We need an eye that closes the bottom of a rope swivel and takes the link to the gripper below. 150 a year.

All heights are from the housing's lower mouth. The housing is 32 mm across, with an M26 x 1.5 thread 27 mm deep; a rotating spindle head begins 27 mm up and must stay clear. A 4 mm spring pin will cross housing and eye 16 mm up, to stop the eye from unscrewing. Below hangs a quick link of 8 mm wire, 20 mm wide inside, which opens 12 mm at one side to be hooked in. Pull is 1,991 N at worst, straight down. The link must be free to swing, and hirers will let it knock about.

Steel C45 is turned and threaded, then two flats are milled to leave a tongue for the link. Zinc plating protects it.

The M26 end is 24 mm long, a 3 mm relief at the collar and 21 mm of thread, and stops 3 mm short of the spindle head. A 30 mm collar, 6 mm thick, seats on the housing's mouth. The 4 mm cross hole is drilled with eye and housing screwed together, since the thread decides where the two line up.

The tongue is 8 mm thick, so it passes the link's 12 mm opening. Its hole is 14 mm, for 8 mm wire with room to swing, and lies 23 mm below the mouth. That leaves 8 mm of steel under the hole. Beside the hole about 125 mm² carries the pull: 1,991 / 125 = 16 MPa. The size therefore comes from the link, and the low stress leaves room for wear in the hole.

The part in FreeCAD (millimetres):

```python
"""Swivel eye."""

import FreeCAD as App
import Part
from FreeCAD import Vector

M26_D, M26_CORE = 26, 24.5
LEFT = Vector(-1, 0, 0)
RELIEF = 3  # width of thread reliefs
LUG_T = 8
LUG_HOLE = 14
SWIVEL_D = 32
SWIVEL_THREAD = 24
LOCK_PIN_D = 4
LOCK_PIN_Z = 16
EYE_D, EYE_COLLAR, EYE_DROP, EYE_L = 30, 6, 23, 38
LOCK_HOLE = Part.makeCylinder(LOCK_PIN_D / 2, SWIVEL_D + 1, Vector(SWIVEL_D / 2, 0, LOCK_PIN_Z), LEFT)  # drilled through housing and eye screwed together
EYE_HOLE = Part.makeCylinder(LUG_HOLE / 2, LUG_T + 1, Vector(LUG_T / 2, 0, -EYE_DROP), LEFT)


def turned(outline):
    """Revolves (radius, z) corners about z."""
    points = [Vector(r, 0, z) for r, z in outline]
    half = Part.Face(Part.makePolygon(points + points[:1]))
    return half.revolve(Vector(0, 0, 0), Vector(0, 0, 1), 360)


def stud(d, core, shoulder, length):
    """Outline of a threaded end, from its relief at the shoulder to its chamfered tip."""
    way, root = length / abs(length), core / 2 - 0.3
    edge, tip = d / 2 - root, shoulder + length
    return [(root, shoulder), (root, shoulder + way * RELIEF), (d / 2, shoulder + way * RELIEF), (d / 2, tip - way * edge), (root, tip)]


EYE_OUTSIDE = [(EYE_D / 2 - 7, -EYE_L), (EYE_D / 2, 7 - EYE_L), (EYE_D / 2, 0), *stud(M26_D, M26_CORE, 0, SWIVEL_THREAD)]

eye = turned([(0, -EYE_L), *EYE_OUTSIDE, (0, SWIVEL_THREAD)])
for s in (-1, 1):
    corner = Vector(s * (LUG_T + EYE_D) / 2 - EYE_D / 2, -EYE_D / 2, -EYE_L)
    eye = eye.cut(Part.makeBox(EYE_D, EYE_D, EYE_L - EYE_COLLAR, corner))
eye = eye.cut(EYE_HOLE).cut(LOCK_HOLE)

result = eye.removeSplitter()
Part.show(result)
```
